A plate rises in front of a cow's feed bowl to shut it. An air cylinder behind the plate lifts it, and a small piece must link the two.

Datum: the axis of the cylinder's rod, which is vertical, at the level of the plate's lower edge.

- The rod ends in an M8 thread that passes through the datum, with an M8 nut above and one below.
- The steel plate's back face is vertical, 26 in front of the axis.
- The bowl's wall comes as near as 27 behind the axis.
- The cylinder pushes and pulls with up to 188 N.
- Feed, saliva and wash water all get here.
- 300 a year.

The link is a short cantilever: 188 N at 26 mm is 4.9 N·m at the plate. A flat lug is enough. I cut it by laser from 4.8 mm stainless 304, with nothing to bend.

It is widest where the moment is, 50 mm along the weld, and there the stress is 26 N/mm². From there it tapers to 28 mm at the free end, which is rounded by 10 mm so that no sharp corner faces the bowl. That end lies 14 mm behind the rod's axis and leaves 13 mm to the bowl's wall.

The hole is 9 mm, so the M8 rod can settle in line with the plate's guides before the two nuts clamp it.

The part in build123d (millimetres):

```python
"""Divider lug."""

import math
from build123d import *

PLATE5 = 4.76
CLEAR = {3: 3.4, 4: 4.5, 5: 5.5, 6: 6.6, 8: 9, 10: 11, 12: 13.5}  # ISO 273 medium
UP, DOWN, RIGHT, LEFT, BACK, FRONT = (Vector(v) for v in ((0, 0, 1), (0, 0, -1), (1, 0, 0), (-1, 0, 0), (0, 1, 0), (0, -1, 0)))
BASED = (Align.CENTER, Align.CENTER, Align.MIN)
CUT = Mode.SUBTRACT
DIVIDER_X = 8
DIVIDER_ROD_X = -18


def along(point, way, across=None):
    """A place whose z axis points the given way."""
    return Location(Plane(origin=Vector(point), z_dir=Vector(way), x_dir=across))


def rounded(before, corner, after, radius):
    """Start, middle and end of the arc that rounds a corner."""
    a, b = (corner - before).normalized(), (after - corner).normalized()
    half = math.radians(a.get_angle(b)) / 2
    reach = radius * math.tan(half)
    return corner - a * reach, corner + (b - a).normalized() * (radius / math.cos(half) - radius), corner + b * reach


def chain(stops):
    """Edges through single points and three-point arcs, with lines between them."""
    edges = []
    for here, there in zip(stops, stops[1:]):
        if len(here) == 3:
            edges.append(Edge.make_three_point_arc(*here))
        if (there[0] - here[-1]).length > 1e-6:
            edges.append(Edge.make_line(here[-1], there[0]))
    return Wire(edges)


def outline(corners):
    """A sketch through corners (x, y) or (x, y, radius); a negative radius is a chamfer."""
    points, stops = [Vector(*c[:2]) for c in corners], []
    for k, (p, corner) in enumerate(zip(points, corners)):
        size, before, after = corner[2] if len(corner) > 2 else 0, points[k - 1], points[(k + 1) % len(points)]
        if size < 0:
            stops += [(p - (other - p).normalized() * size,) for other in (before, after)]
        else:
            stops.append(rounded(before, p, after, size) if size else (p,))
    return Face(chain(stops + stops[:1]))


def prism(sketch, start, end, plane=Plane.XY, mode=Mode.ADD):
    """Extrudes a sketch, or a list of corners, between two heights over a plane."""
    sketch = outline(sketch) if isinstance(sketch, list) else sketch
    extrude(plane.offset(start) * sketch, amount=end - start, dir=plane.z_dir, mode=mode)


def pins(points, diameter, length, way=UP, mode=Mode.ADD):
    with Locations(*[along(p, way) for p in points]):
        Cylinder(diameter / 2, length, align=BASED, mode=mode)


def holes(points, diameter, depth, way=DOWN):
    pins(points, diameter, depth, way, CUT)


with BuildPart() as lug:
    prism([(DIVIDER_X - DIVIDER_ROD_X, -25), (DIVIDER_X - DIVIDER_ROD_X, 25), (-14, 14, 10), (-14, -14, 10)], 0, PLATE5)
    holes([(0, 0)], CLEAR[8], PLATE5, UP)

result = lug.part
```
